A disc at the mouth of a fire monitor's nozzle turns the stream outward into a thin sheet. Distances are from the nozzle body's front end, forward positive.

- It is carried by a stem on the axis: M10 thread from −13 to −1, with a 16 mm shoulder at −16.
- The seat round it has a 46 mm throat up to 0, then flares to 61.5 mm across at +6.
- Gap to the seat: 500 mm² at the narrowest place. The sheet should leave as a cone of about 120°.
- A sleeve of 72 mm bore moves past it.
- Water at 40 m/s, sometimes with grit, pushes it forward with up to 1.3 kN.
- It must be tightened on the stem with ordinary spanners.
- 400 a year.

Fast, gritty water wears edges, and the edge here meters the flow. That speaks for 304 stainless, turned and polished.

The back widens from a slim 18 mm hub to 24 mm at the throat and then to 56 mm at +7.4 mm. Its slope sends water out at 65° from the axis, while the seat's flare points at 52°, so the sheet leaves at about 120° over all. The narrowest place is at the rim: 2.8 mm at about 29 mm radius, or 508 mm². At the throat the passage is still 4.6 mm wide, so water speeds up until it leaves.

The hub is tapped M10, 18 mm deep, and seats on the stem's shoulder; 12 mm of thread carries the 1.3 kN. Two flats 15 mm apart and 10 mm long take a spanner. The front is a low dome inside a narrow rim.

The model, in CadQuery:

```python
"""Baffle. z points forward, and the nozzle body's front end lies at z = 346 (BODY_END)."""

import math

import cadquery as cq

BODY_END = 346
HUB_FLATS = 15
HUB_FLATS_L = 10
STEM_D = 10
BAFFLE_START = 330
BAFFLE_HUB, BAFFLE_R, BAFFLE_EDGE, BAFFLE_FACE = 18, 28, 353.4, 355  # leaves a ring gap of 500 mm2
BAFFLE_RIM, BAFFLE_DOME = 3, 1.5


def baffle_back():
    return [
        (BAFFLE_HUB / 2 - 0.5, BAFFLE_START),
        (BAFFLE_HUB / 2, BAFFLE_START + 0.5),
        (BAFFLE_HUB / 2, BODY_END - 3),
        (12, BODY_END),
        (BAFFLE_R, BAFFLE_EDGE),
        (BAFFLE_R, BAFFLE_FACE - 0.4),
    ]


def baffle_front(outline):
    """A low dome on a step, inside a narrow rim."""
    r = BAFFLE_R - BAFFLE_RIM
    top = BAFFLE_FACE + 0.5 + BAFFLE_DOME
    dome_r = (r ** 2 + BAFFLE_DOME ** 2) / (2 * BAFFLE_DOME)
    middle = (r / 2, top - dome_r + math.sqrt(dome_r ** 2 - (r / 2) ** 2))
    return (
        outline
        .lineTo(BAFFLE_R - 0.4, BAFFLE_FACE)
        .lineTo(r + 0.5, BAFFLE_FACE)
        .lineTo(r, BAFFLE_FACE + 0.5)
        .threePointArc(middle, (0, top))
    )


def spanner_flats(across, start, end):
    """What is milled off on both sides in y."""
    return (
        cq.Workplane("XY", origin=(0, 0, start))
        .pushPoints([(0, side * across) for side in (-1, 1)])
        .box(2 * across, across, end - start, centered=(True, True, False))
    )


BAFFLE_THREAD, BAFFLE_DRILL = 18, 21

back = cq.Workplane("XZ").polyline([(0, BAFFLE_START), *baffle_back()])
hub_end = cq.Workplane("XY", origin=(0, 0, BAFFLE_START))

result = (
    baffle_front(back)
    .close()
    .revolve(360, (0, 0, 0), (0, 1, 0))
    .cut(hub_end.circle(STEM_D / 2).extrude(BAFFLE_THREAD))
    .cut(hub_end.circle(4.25).extrude(BAFFLE_DRILL))
    .cut(spanner_flats(HUB_FLATS, BAFFLE_START, BAFFLE_START + HUB_FLATS_L))
)
```
